This rigid link joins a door closer's main arm to a pivot on the door frame, and its edge ends the door's swing against a sprung plunger.

- Pins of 14.92 mm stand 362 mm apart. They run in bought bushes, 15 x 17 x 9 mm, with a 23 mm flange 1 mm thick on the underside.
- At both pins the free height is 11.4 mm, flange included.
- The plunger's face is 18.6 mm across, its axis 2 mm above the bottom of that height. It meets the edge about 90 mm from the frame pin. The edge must lie 18.5 mm from the line of centres there.
- A held push gives 2.5 kN at the plunger and 620 N across the elbow end.
- It is in plain view indoors.
- 40,000 a year are needed.

The bending moment grows from the elbow to the plunger, so the bar tapers: 24 mm wide at the elbow and nearly 42 mm at the frame pin, 7.5 mm thick. At the plunger it is about 37 mm wide and sees 620 N × 272 mm = 169 N·m, about 105 MPa. Plain C45 carries that.

Drop forging gives the taper and the thicker eyes in one piece, with 7 degrees of draft and round edges. Powder coating finishes it.

The eyes are 10 mm thick. With the bush's flange they fill 11 of the 11.4 mm, leaving 0.4 mm of play. Their faces stand proud of the bar, so the bar itself needs no machining. They are 42 and 36 mm across, the larger at the frame pin. Each 17 mm bush seat has a 1 mm chamfer underneath, which clears the corner under the flange.

The model, in OpenSCAD:

```openscad
// Forearm. The frame pin is at x = 0; z = 0 is the parting line, 6.25 mm above the bottom of the free height.

$fn = 96;

FORE_L = 362;
FORGE_DRAFT = 7;
FORGE_R = 1.8;
FORE_T = 7.5;
FORE_W = 24;
EYE_T = 10;
EYE_STEP = 1.5;
EYE_D = [42, 36];
BUSH_OD = 17;
BUSH_WALL = 1;

EYE_FOOT = -FORE_T / 2 - EYE_STEP;
eps = 0.01;

// from the outline at the parting line in to the centre of the edge fillet, for a face at height h
function fillet_inset(h) = (h - FORGE_R) * tan(FORGE_DRAFT) + FORGE_R / cos(FORGE_DRAFT);

// A round forged boss through the parting line.
module boss(x, d, low, high) {
    translate([x, 0, 0])
        rotate_extrude()
            hull() {
                polygon([[0, low], [d / 2, 0], [0, high]]);
                translate([d / 2 - fillet_inset(-low), low + FORGE_R]) circle(FORGE_R);
                translate([d / 2 - fillet_inset(high), high - FORGE_R]) circle(FORGE_R);
            }
}

// The tapering arm, drafted both ways from the parting line.
module arm() {
    root = EYE_D[0] / 2 - 0.2;
    slope = (FORE_W / 2 - root) / FORE_L;
    inset = fillet_inset(FORE_T / 2);

    hull() {
        linear_extrude(0.001, center = true)
            polygon([[0, -root], [FORE_L, -FORE_W / 2], [FORE_L, FORE_W / 2], [0, root]]);
        for (x = [inset, FORE_L - inset], side = [-1, 1], face = [-1, 1])
            translate([
                x,
                side * (root + slope * x - inset / cos(atan(slope))),
                face * (FORE_T / 2 - FORGE_R)
            ])
                sphere(FORGE_R);
    }
}

// With 1 mm of stock on both faces of the eyes.
module fore_forging() {
    arm();
    for (i = [0, 1])
        boss(i * FORE_L, EYE_D[i], EYE_FOOT - 1, EYE_FOOT + EYE_T + 1);
}

// the eyes are faced to EYE_T
module faced() {
    translate([-FORE_L / 2, -EYE_D[0], EYE_FOOT])
        cube([2 * FORE_L, 2 * EYE_D[0], EYE_T]);
}

// seats for the bushes, chamfered at the foot
module seats() {
    for (x = [0, FORE_L])
        translate([x, 0, EYE_FOOT - eps]) {
            cylinder(d = BUSH_OD, h = EYE_T + 2 * eps);
            cylinder(
                r1 = BUSH_OD / 2 + BUSH_WALL + eps,
                r2 = BUSH_OD / 2 - eps,
                h = BUSH_WALL + 2 * eps
            );
        }
}

difference() {
    intersection() {
        fore_forging();
        faced();
    }
    seats();
}
```
